Two equipment shelves slide into a cabinet from behind. Each rests on a pair of these supports, one on each side wall.

Datum: the wall's inner face, at the height of the shelf's underside, midway between the shelf's screws.

- Welded to a wall of 1.5 mm sheet.
- The shelf is fixed from above by two M4 screws, 44.5 mm from the wall and 280 mm apart. Their undersides cannot be reached once the shelf is in.
- The shelf's edge lies from 33.5 to 58 mm from the wall. At 58.5 mm its folded ends hang down, and must pass.
- The heavier shelf brings 150 N, shared by two supports.
- Left and right should be the same part.
- 600 a year.

An angle of 2 mm DC01 does this with one bend. Its top leg reaches 55.5 mm from the wall, which carries the shelf's edge and stays 3 mm clear of the folded ends. Its other leg hangs 20 mm down the wall and gives the weld its length.

Each ledge takes 75 N. Even at the tip of the leg that is 75 x 55.5 = 4.2 N·m at the bend. Over 365 mm of 2 mm sheet the stress is 17 MPa, so no gussets are needed.

The 365 mm length leaves 42.5 mm beyond each screw. The screws go into nuts pressed into two 5.4 mm holes, because nobody can hold a loose nut under a loaded shelf. The holes lie symmetrically along the length, so the same piece, turned half round, serves the opposite wall.

The part in OpenSCAD (millimetres):

```openscad
// Ledge.

$fn = 96;

T = 1.5;
T2 = 2;
CLINCH_HOLE = 5.4;  // M4
HALF = 325;
INNER = HALF - T;
LEDGE_IN = 268;
LEDGE_Y = [35, 400];
SHELF_SCREWS = [558, 280];
LIP = 20;
eps = 0.01;

reach = INNER - LEDGE_IN;
length = LEDGE_Y[1] - LEDGE_Y[0];

// Points of an arc about c, from angle a to angle b.
function arc(c, r, a, b, n = $fn / 4) =
    [for (i = [0:n]) let (w = a + (b - a) * i / n) c + r * [cos(w), sin(w)]];

// The section of the bent sheet, with its outer corner at the origin.
module folded(t) {
    bend = [-2 * t, -2 * t];
    polygon(concat(
        [[0, -LIP]],
        arc(bend, 2 * t, 0, 90),
        [[-reach, 0], [-reach, -t]],
        arc(bend, t, 90, 0),
        [[-t, -LIP]]
    ));
}

module ledge() {
    difference() {
        rotate([90, 0, 0])
            linear_extrude(length, center = true)
                folded(T2);

        for (y = [-1, 1] * SHELF_SCREWS[1] / 2)
            translate([SHELF_SCREWS[0] / 2 - INNER, y, -T2 - eps])
                cylinder(d = CLINCH_HOLE, h = T2 + 2 * eps);
    }
}

ledge();
```
